This is the floor of a small four-rotor aircraft. Datum: the middle of the motor pattern, x forward, y left.

Four arms, 5 mm thick, lie on it, and a 2 mm plate clamps them from above. M3 bolts at (±36, ±10) and (±26, ±19) pass up through your plate and locate the arms, so play there moves the rotors. Each rotor pulls up with 22 N at (±93, ±115).

Also through it, from below:
- M3 screws for the circuit boards at (±15.25, ±15.25)
- M3 screws into 5 mm posts at (69, ±15.5) and (-85.5, ±10)
- M2 screws for a transmitter at (-48.5, ±10) and (-68.5, ±10)
- an antenna cable, 1.1 mm thick, at (-77.5, 0)

Camera brackets stand on x 64 to 74, 9.5 to 20.5 mm either side of the centre. A receiver is taped down from x -91.5 to -80.5. Outdoor use, dry. Keep it light. We need 20,000 a year.

The plate ties the left and right arms together. Two rotors on a side give 2 × 22 × 115 = 5,060 N mm. With a 2.5 mm plate, its middle lies 7.25 mm from that of the clamping plate, so it is pulled with 700 N. Over the 82 mm along the arm roots that is 3.4 MPa on average. The bolt holes raise it several times, which phenolic laminate still bears. It is also light and insulates.

It is routed from sheet, outline and holes together. The plate is 178 mm long, from x -92 to 86, which carries the receiver at one end and the camera brackets at the other. Four ears widen it to 57 mm, to support the arms beyond their outer bolts. Between them it narrows to save mass.

The eight holes that locate the arms are 3.1 mm, as close as an M3 bolt allows in practice. The other M3 holes are 3.2 mm and the transmitter's 2.2 mm. The cable gets 3.2 mm.

The part in build123d (millimetres):

```python
"""Lower plate."""

from build123d import *

LOWER_T = 2.5
M3_HOLE = 3.2
M2_HOLE = 2.2
CLOSE_HOLE = 3.1  # the screws locate an arm, as dowels do
NOSE_POST, MID_POST, TAIL_POST = (69, 15.5), (36, 10), (-85.5, 10)
ARM_BOLT = (26, 19)
STACK = 30.5  # standard 30.5 x 30.5 M3 board stack
STACK_BOLT = (STACK / 2, STACK / 2)
VTX_X, VTX_HOLES = -58.5, 20  # standard 20 x 20 M2 transmitter pattern
ROOT_EAR = [(42, 21.5, 2), (29.5, 29, 2), (14, 18.5, 22)]
LOWER_EDGE = [(86, 13, 5), (77, 21, 8), (67.5, 22, 6), (61, 17, 5), (45, 17, 3), *ROOT_EAR,
              *[(-x, y, r) for x, y, r in ROOT_EAR[::-1]], (-46, 14, 4), (-70, 14, 10), (-78, 15.5, 10), (-88.5, 15.5, 4), (-92, 10, 4)]
COAX_HOLE = 3.2
DIPOLE_X = -77.5


def pair(x, y):
    return [(x, y), (x, -y)]


def four(x, y):
    return pair(x, y) + pair(-x, y)


def both_sides(half):
    """The whole outline from its left half."""
    return half + [(x, -y, r) for x, y, r in half[::-1] if y]


def rounded(corners, radius=0, plane=Plane.XY):
    """A polygon whose corners have their own radius, or else the common one."""
    with BuildSketch() as sketch:
        with BuildLine():
            Polyline(*[c[:2] for c in corners], close=True)
        make_face()
        for x, y, *own in corners:
            if r := own[0] if own else radius:
                fillet(sketch.vertices().sort_by_distance((x, y, 0))[0], r)
    face = sketch.face()
    return plane * (face if face.normal_at().Z > 0 else -face)


VTX_SCREWS = [(VTX_X + x, y) for x, y in four(VTX_HOLES / 2, VTX_HOLES / 2)]
END_POSTS = pair(*NOSE_POST) + pair(*TAIL_POST)

with BuildPart() as plate:
    extrude(rounded(both_sides(LOWER_EDGE)), LOWER_T)
    with Locations(*END_POSTS, *four(*STACK_BOLT)):
        Hole(M3_HOLE / 2)
    with Locations(*four(*MID_POST), *four(*ARM_BOLT)):
        Hole(CLOSE_HOLE / 2)
    with Locations(*VTX_SCREWS):
        Hole(M2_HOLE / 2)
    with Locations((DIPOLE_X, 0)):
        Hole(COAX_HOLE / 2)

result = plate.part
```
